Background: a motor in a robot's torso moves the forearm through a lever on a hollow shaft and a pushrod. This is the lever. Heights are from the shaft's flange face.

- Shaft: flange 56 mm in diameter with four M4 threads, 5 mm deep, on a 23.5 mm radius; a 34.96 mm spigot stands 3 mm proud of it.
- A second shaft, 16 mm in diameter, passes through the centre.
- Pushrod pivot: 55 mm from the axis, matching the forearm's own lever. A 5 mm shoulder screw with an M4 thread, 8 mm long, clamps a spacer at height 8 mm.
- Torque: 10 N m from the motor, but 15 N m at most, when its 1.5 N m brake holds through the 10 : 1 gearbox against a push on the forearm. The rod stands 25° to 155° to the lever, so it can pull up to 15 / (0.055 x sin 25°) = 645 N.
- Fixed posts begin 71 mm from the axis. The front wall of a fixed hood stands 59 mm ahead of the axis; in play the lever points to the rear.
- Needed: 20 a year.

A flat plate does the job: 8 mm aluminium 6061-T6, laser-cut. The 8 mm puts the spacer at its height and leaves the pivot screw's thread about 7 mm of hold.

The 55 mm between centres matters most. If it differed from the forearm's lever, the linkage would no longer be a parallelogram. Bore, pivot thread and screw holes are therefore cut in one set-up after the laser.

A 35 mm bore fits the shaft's spigot and centres the lever. Four countersunk M4 screws hold it; at 15 N m each carries 15 / (4 x 0.0235) = 160 N, and a quarter of the rod's pull, 645 / 4 = 161 N. That is 321 N at most, which an M4 screw bears easily. Their heads lie flush, so the rod can pass over them.

The outline is a 64 mm hub tapering to a 9 mm radius round the pivot. It sweeps a radius of 64 mm and clears the posts by 7 mm. It would strike the hood's front wall if it were turned up to within 25° of straight ahead, but in play it stays to the rear. A 0.9 mm chamfer at the pivot thread lets the screw clamp the spacer and not bottom on its shoulder.

CAD program (CadQuery, mm):

```python
"""Crank."""

import math
import cadquery as cq

CLEAR = {3: 3.4, 4: 4.5, 5: 5.5, 6: 6.6, 8: 9}


def polar(r, angle):
    return (r * math.cos(math.radians(angle)), r * math.sin(math.radians(angle)))


def ring_of(r, count, start=0):
    return [polar(r, start + 360 * k / count) for k in range(count)]


CRANK_L = 55
CRANK_BEARING = (35, 55, 10)
PIN_SINK = 0.9
CRANK_T = 8
CRANK_D = 64
CRANK_END_D = 18
CRANK_SCREWS = ring_of(23.5, 4, 45)

# The outline that a band takes round the two circles
way = math.degrees(math.acos((CRANK_D - CRANK_END_D) / 2 / CRANK_L))
hub_x, hub_y = polar(CRANK_D / 2, way)
end_x, end_y = polar(CRANK_END_D / 2, way)

crank = (
    cq.Workplane("XY")
    .moveTo(hub_x, -hub_y)
    .lineTo(CRANK_L + end_x, -end_y)
    .threePointArc((CRANK_L + CRANK_END_D / 2, 0), (CRANK_L + end_x, end_y))
    .lineTo(hub_x, hub_y)
    .threePointArc((-CRANK_D / 2, 0), (hub_x, -hub_y))
    .close()
    .extrude(CRANK_T)
    .faces(">Z")
    .workplane(origin=(0, 0, CRANK_T))
    .hole(CRANK_BEARING[0])
    # For the pivots' M4 shoulder screws
    .pushPoints([(CRANK_L, 0)])
    .cskHole(4, 4 + 2 * PIN_SINK, 90)
    # Seats for ISO 10642 heads
    .pushPoints(CRANK_SCREWS)
    .cskHole(CLEAR[4], 2 * 1.12 * 4, 90)
)

result = crank
```
